The handle of a lifting aid senses how hard the operator pulls up or down. Its grip is an aluminium tube, 30 mm outside and 24 mm inside, that floats along a fixed 16 mm rod and hangs from a force cell at the top. The tube's lower end needs a part that guides it on the rod and keeps the hand from slipping off.

- The guide is a bought plain bush, 16 x 18 x 12 mm, to be pressed in.
- The part must stay fixed in the tube.
- The tube ends 10 mm above a fixed foot, which the part must never touch.
- Loads: 500 N along the rod; 150 N sideways at this end.
- Bare hands, indoor air with lint. 12 a year.

Turned from 6061-T6 and black anodised, the heel matches the tube and adds little weight to what the force cell carries.

A 23.8 mm spigot goes 16 mm into the tube and leaves 0.1 mm all round for adhesive. Behind its 1 mm chamfer, the surface is pi x 23.8 x 15 = 1,122 mm², so 500 N shears the bond with 0.4 MPa.

Below the tube, a 40 mm flange stands out 5 mm as a stop for the hand. It is 8 mm thick, which leaves 2 mm to the foot. Its upper edge, where the little finger rests, has a 2 mm chamfer.

The bore is reamed to 18 mm right through, so the bush can be pressed in from below and sunk under the flange's face. Side load on the bush is low: 150 N / (16 x 12 mm) = 0.8 MPa.

The model, in FreeCAD:

```python
"""Grip heel."""

import FreeCAD as App
import Part
from FreeCAD import Vector

GRIP_D = 30
GRIP_WALL = 3
GRIP_BUSH_D = 18
HEEL_FLANGE = 8


def turned(*corners):
    """Revolves corners (diameter, z) about z; a third number chamfers that corner."""
    points, outline = [Vector(c[0] / 2, 0, c[1]) for c in corners], []
    for k, (corner, point) in enumerate(zip(corners, points)):
        near = points[k - 1], points[(k + 1) % len(points)]
        outline += [point + (p - point).normalize() * corner[2] for p in near] if len(corner) > 2 else [point]
    face = Part.Face(Part.makePolygon(outline + outline[:1]))
    return face.revolve(Vector(0, 0, 0), Vector(0, 0, 1), 360)


seat = GRIP_D - 2 * GRIP_WALL - 0.2
result = turned((GRIP_BUSH_D, -HEEL_FLANGE, 0.4), (40, -HEEL_FLANGE, 1), (40, 0, 2), (seat, 0), (seat, 16, 1), (GRIP_BUSH_D, 16, 0.4))

Part.show(result)
```
